Each camera housing of a robot's head is carried on one end of a hollow tilt shaft. This part joins the two. Datum: the outside of the housing's wall on the shaft's axis; heights run into the housing, mm.

- Shaft: 25 mm, ending at 20, with a 6 mm key from 9 to 19. The key seat runs out at the shaft's end.
- Housing wall: 4 thick, with a 35.1 hole and four countersunk M4 screws on a 45 circle, put in from outside.
- The wall's inside is flat for only 54 across the shaft. The camera begins at 32.
- Cables leave the shaft's end.
- Rain must not creep into the housing along shaft or key.
- The housing must not shift along the shaft or rattle on it.
- Torque 16 N m; a 100 N push acts up to 120 from the datum.
- 300 a year.

Water is the awkward part: a keyway is an open channel past any plain seal. I put an O-ring groove inside the bore, 32.2 mm in diameter, while the keyway's floor reaches only 15.3 mm from the axis. The groove is 0.8 mm deeper there, so the ring closes bore and keyway together. A 4.5 mm cord is squeezed from 4.5 to 3.6 mm, or 20%. On its way there the ring crosses the shaft's open key seat, from 20 down to 9, and the seat's edges can cut it. So a greased plastic strip must fill the seat flush while the hub goes on; it is drawn out at the shaft's end, and then the key goes in.

The hub is turned from 6061-T6, and the keyway is broached. A 35 mm spigot, 4 mm long, centres it in the wall. Behind that the body is 53 mm across, nearly all that the flat allows, to spread the push. It is 20 mm long and ends level with the shaft, which leaves the cables 12 mm before the camera. An M5 set screw bears on the key's middle, at 14 mm, and stops both sliding and rattle. The four M4 threads run through the body.

The model, in FreeCAD:

```python
"""Camera hub. The O-ring's groove is deeper than the keyway, so that the ring shuts bore and keyway against rain."""

import math
import FreeCAD as App
import Part
from FreeCAD import Vector

SHAFT_D = 25
SHAFT_END = 112
CAMERA_X = 149
CAMERA_FLAT = 57
CAMERA_HUB, CAMERA_HUB_L, CAMERA_HUB_SPIGOT, CAMERA_HUB_BOLT_R, CAMERA_KEY_X = 55, 20, 35, 22.5, SHAFT_END - 6
HUB_GROOVE = 32.2
HUB_GROOVE_Z = (2, 7.6)


def polar(r, degrees):
    return r * math.cos(math.radians(degrees)), r * math.sin(math.radians(degrees))


def circle_of(r, count, start=0):
    return [polar(r, start + 360 * k / count) for k in range(count)]


def half_section(*points):
    """Radius and height of a round piece."""
    corners = [Vector(x, 0, z) for x, z in points]
    return Part.Face(Part.makePolygon(corners + corners[:1]))


def keyway(bore, key, low, high):
    """DIN 6885 keyway in a hub, toward +x."""
    return Part.makeBox(HUB_KEYWAY[key] + bore / 2, key, high - low, Vector(0, -key / 2, low))


HUB_KEYWAY = {4: 1.8, 5: 2.3, 6: 2.8}
CAMERA_HUB_BOLTS = circle_of(CAMERA_HUB_BOLT_R, 4, 45)
CAMERA_SIDE = CAMERA_X - CAMERA_FLAT

r, spigot, bore, top, (low, high) = CAMERA_HUB / 2, CAMERA_HUB_SPIGOT / 2, SHAFT_D / 2 + 0.015, CAMERA_HUB_L, HUB_GROOVE_Z
hub = half_section((bore + 0.5, 0), (spigot - 0.5, 0), (spigot, 0.5), (spigot, 4), (r - 1, 4), (r - 1, top - 0.5), (r - 1.5, top), (bore, top),
                   (bore, high), (HUB_GROOVE / 2, high), (HUB_GROOVE / 2, low), (bore, low), (bore, 0.5)).revolve(Vector(0, 0, 0), Vector(0, 0, 1), 360)
for x, y in CAMERA_HUB_BOLTS:
    hub = hub.cut(Part.makeCylinder(4 / 2, top - 4, Vector(x, y, 4)))
hub = hub.cut(keyway(SHAFT_D, 6, 0, top))
hub = hub.cut(Part.makeCylinder(5 / 2, r - bore, Vector(bore, 0, CAMERA_KEY_X - CAMERA_SIDE), Vector(1, 0, 0)))

result = hub.removeSplitter()
Part.show(result)
```
